Two of these pins join the plates of a 16B-1 outer link, and the bushes of the neighbouring roller links turn on them. Measured back from the front plate's front face, that plate fills 0 to 3 mm and has an 8.25 mm hole in which the pin must never turn or creep. The roller link, 25.45 mm wide and made for 8.28 mm pins, runs between 3 and 28.6 mm. A removable plate with a 7.5 mm hole fills 28.6 to 31.6 mm, and a DIN 6799 - 6 clip goes behind it. There is room for 3 mm of pin beyond either outer face. Each pin takes up to 1.5 kN across its axis, shared by both plates, with chain oil and some coolant. At two per link, 1,200 are needed a year.

The bush wants a hard surface, but the front end has to be upset once it is in its plate. I turn the pin from 16MnCr5 and case-harden it only between the ends, then grind it.

The 8.28 mm shank is 0.03 mm over the front hole. Its end stands 2.25 mm proud and is staked to 8.8 mm, wider than the hole, with two flats left by the punch. At the rear the pin steps down to a 7.47 mm journal. The step is a shoulder that stops the removable plate at 28.6 mm, so it cannot pinch the roller link. The clip groove is 6 mm in diameter and 0.75 mm wide, with 1.4 mm of pin behind it.

With the load spread over the bush and the plates 28.6 mm apart at their middles, the moment is 750 × 14.3 − 750 × 6.36 = 5,950 N·mm. On 8.28 mm that gives 107 MPa, which the core carries easily.

CAD program (CadQuery, mm):

```python
"""Chain pin."""

import cadquery as cq

PIN_D = 8.28
PIN_L = 36.1
PLATE_GAP = 25.6  # takes a roller link 25.45 wide
PLATE_T = 3
LINK_W = PLATE_GAP + 2 * PLATE_T
COVER_HOLE_D = 7.5
COVER_FIT = 0.03
COVER_END_PLAY = 0.1
JOURNAL_D = COVER_HOLE_D - COVER_FIT
PIN_CHAMFER = 0.4
CLIP_GROOVE_D = 6
CLIP_GROOVE_W = 0.75
STAKE_D = 8.8
STAKE_EDGE_R = 0.5
STAKE_LAND = 4.6
STAKE_DEPTH = 0.6
REAR_Z = (PIN_L - LINK_W) / 2
CLIP_Z = REAR_Z - COVER_END_PLAY - CLIP_GROOVE_W
FRONT_Z = REAR_Z + PLATE_T + PLATE_GAP
CARRIER_Z = FRONT_Z + PLATE_T


def pin_shank(length):
    """The pin from its rear end: groove for the clip, journal and shoulder for the cover plate."""
    journal = (
        cq.Workplane("XY")
        .circle(JOURNAL_D / 2)
        .extrude(length)
        .faces("<Z")
        .edges()
        .chamfer(PIN_CHAMFER)
    )
    groove = (
        cq.Workplane("XY", origin=(0, 0, CLIP_Z))
        .circle(PIN_D / 2)
        .circle(CLIP_GROOVE_D / 2)
        .extrude(CLIP_GROOVE_W)
    )
    body = (
        cq.Workplane("XY", origin=(0, 0, length))
        .circle(PIN_D / 2)
        .extrude(-(length - REAR_Z - PLATE_T))
    )
    return journal.cut(groove).union(body)


head = (
    cq.Workplane("XY", origin=(0, 0, CARRIER_Z))
    .circle(STAKE_D / 2)
    .extrude(PIN_L - CARRIER_Z)
    .faces(">Z")
    .edges()
    .fillet(STAKE_EDGE_R)
)

# The two flats that the staking punch leaves
flat_y = (STAKE_LAND + STAKE_D) / 2
flats = (
    cq.Workplane("XY", origin=(0, 0, PIN_L))
    .pushPoints([(0, -flat_y), (0, flat_y)])
    .rect(2 * STAKE_D, STAKE_D)
    .extrude(-STAKE_DEPTH)
)

result = pin_shank(CARRIER_Z).union(head).cut(flats)
```
